A server heat sink needs extra fins on its -y side, between two mounting nuts. From the centre of the base's underside, x along the airflow, in mm:

- Base top at z = 3.5, to be soldered.
- Main fin block's face at y = -26.25; sheet wall at y = -44.5 and roof at z = 63.9, both ending at x = 9.5.
- The fan ahead is 60 mm square and stands 0.2 mm over the base, so its top is at z = 63.7. The fins end level with it.
- Nut washers of 9 mm diameter at (0, -38.5) and (40.5, -40). A 6 mm driver comes down on each from above.
- Two 6 mm heat pipes run through along y at (x, z) = (21.5, 47) and (26.5, 29), and are soldered in.
- A third runs at (12.5, 36.5), turns down at y = -39.5 and meets the base at x = 12.5, flattened there to 8 wide. It slides in along y, already bent, after the fins are lined up.

The air is at 35 °C or more. 50,000 sets a year.

The nuts fix the length. Running from x = 5.5 to 34.5 leaves 1 mm to the middle washer and 1.5 mm to the corner one, and keeps both drivers clear. Ten fins at 1.75 mm pitch fit between the main block and the wall; the outermost is flat and ends at y = -42.4.

The bent pipe decides the shape. Each fin is open from below, 8 mm wide at the foot and 6.6 mm higher up, so the whole bend passes sideways. The other two pipes go through 6.2 mm keyholes with 0.1 mm for solder and a slot for the paste.

The fins are stamped from 0.4 mm aluminium 1050 and nickel plated for soldering. Flanges space them and close the top, with two lock tabs above and one in the longer foot. The tabs are drawn plain and lock nothing yet: the ears that the die folds over the next fin aren't drawn, and the die must have them. The outlet edge steps back 3 mm near the top.

CAD program (CadQuery, mm):

```python
"""Near fins. Here x is the brief's x, y is its z (height), and z runs towards its -y from the main fin block's face at y = -26.25."""

import cadquery as cq

BASE_T = 3.5
SOLDER_GAP = 0.1  # round a pipe in the fins, and over and under its flat leg
PIPE_D = 6
FLAT_PITCH = 8.2
FRONT_PIPE = (-1, 12.5, 36.5, 12.5, -FLAT_PITCH)
HIGH_PIPE = (1, 21.5, 47, 19.5, FLAT_PITCH)
REAR_PIPE = (1, 26.5, 29, HIGH_PIPE[3] + FLAT_PITCH, 0)
FIN_T, FIN_PITCH, FIN_R = 0.4, 1.75, 2.5
SIDE_FINS = 10
SIDE_FRONT = 5.5
SIDE_REAR, SIDE_NICKS, SHOULDER, SHOULDER_Z = 34.5, ((31, 0.3),), 3, 51.5
SIDE_LOCKS, FOOT_LOCK, LOCK_W, LOCK_GAP = (13, 24), 30, 4, 0.6
KEY_W, KEY_H = 2.2, 6.5  # solder slot over each pipe
OPENING_R, OPENING_FOOT = 3.3, 4
FAN = 60
FAN_GAP = 0.2
FAN_Z = BASE_T + FAN_GAP + FAN / 2
TOP = FAN_Z + FAN / 2  # of the fan and the fins


def rounded(corners):
    """A fin's plate from corners (x, y) or (x, y, radius)."""
    plate = cq.Workplane("XY").polyline([c[:2] for c in corners]).close().extrude(FIN_T)
    for x, y, *radius in corners:
        if radius:
            plate = plate.edges(cq.selectors.NearestToPointSelector((x, y, FIN_T / 2))).fillet(radius[0])
    return plate


def keyhole(pipe):
    """Corners over the top of the opening round a pipe, with its solder slot."""
    x, z, r, k = *pipe[1:3], OPENING_R, KEY_W / 2
    return [(x - r, z + r / 2, r), (x - k, z + r + 0.3), (x - k, z + KEY_H, k - 0.1), (x + k, z + KEY_H, k - 0.1), (x + k, z + r + 0.3), (x + r, z + r / 2, r)]


def nicked(x, nicks):
    """Corners of the small notches in an upright edge."""
    return [corner for z, depth in nicks for corner in ((x, z - 1), (x - depth, z, 0.5), (x, z + 1))]


def flanges(start, end, z, locks=()):
    """The lengths of a level edge that are flanged: its locks and what lies between them."""
    ends = [start, *(x + (side * LOCK_W + way * LOCK_GAP) / 2 for x in locks for side in (-1, 1) for way in (-1, 1)), end]
    return [(a, b, z) for a, b in zip(ends[::2], ends[1::2])]


def side_fin(bent, threaded, foot_locks=()):
    """A short fin, open from below round the bends of one or two pipes."""
    first, last, step = bent[0][3] - OPENING_FOOT, bent[-1][3] + OPENING_FOOT, SIDE_REAR - SHOULDER
    arch = keyhole(bent[0])
    for pipe in bent[1:]:
        _, (x, z), *rest = keyhole(pipe)
        arch += [(x - 1.3, z), (x, z), *rest]
    outline = [(SIDE_FRONT, BASE_T), (first, BASE_T), *arch, (last, BASE_T), (SIDE_REAR, BASE_T), *nicked(SIDE_REAR, SIDE_NICKS),
               (SIDE_REAR, SHOULDER_Z, FIN_R), (step, SHOULDER_Z + SHOULDER, FIN_R), (step, TOP, FIN_R), (SIDE_FRONT, TOP)]
    edges = flanges(SIDE_FRONT, first, BASE_T) + flanges(last, SIDE_REAR, BASE_T, foot_locks) + flanges(SIDE_FRONT, step - FIN_R, TOP, SIDE_LOCKS)
    return outline, edges, threaded


NEAR_FIN = side_fin([FRONT_PIPE], [HIGH_PIPE, REAR_PIPE], [FOOT_LOCK])


def make_pipe_hole():
    """A keyhole: the slot takes the solder paste. The pipe is soldered to its edge, as the fin die raises no collar that a slot cuts through."""
    slot = cq.Workplane("XY").center(0, KEY_H / 2).slot2D(KEY_H, KEY_W, 90).extrude(FIN_T)
    return (
        cq.Workplane("XY")
        .circle(PIPE_D / 2 + SOLDER_GAP)
        .extrude(FIN_T)
        .union(slot)
        .edges("|Z")
        .edges(cq.selectors.BoxSelector((-KEY_W, PIPE_D / 2 - 1, -1), (KEY_W, PIPE_D / 2 + 1, 1)))
        .fillet(FIN_T)
    )


def make_fin_stack(outline, edges, pipes, count, plain_end=False):
    """Zipper fins, stacked along z; the flanges reach the next fin."""
    hole = make_pipe_hole()
    plate = rounded(outline)
    for pipe in pipes:
        plate = plate.cut(hole.translate((*pipe[1:3], 0)))

    fin = plate
    for x0, x1, z in edges:
        flange = cq.Workplane("XY").box(x1 - x0, FIN_T, FIN_PITCH, centered=False)
        fin = fin.union(flange.translate((x0, min(z, TOP - FIN_T), 0)))

    stack = fin
    for k in range(1, count):
        layer = plate if plain_end and k == count - 1 else fin
        stack = stack.union(layer.translate((0, 0, k * FIN_PITCH)))
    return stack


result = make_fin_stack(*NEAR_FIN, SIDE_FINS, plain_end=True)
```
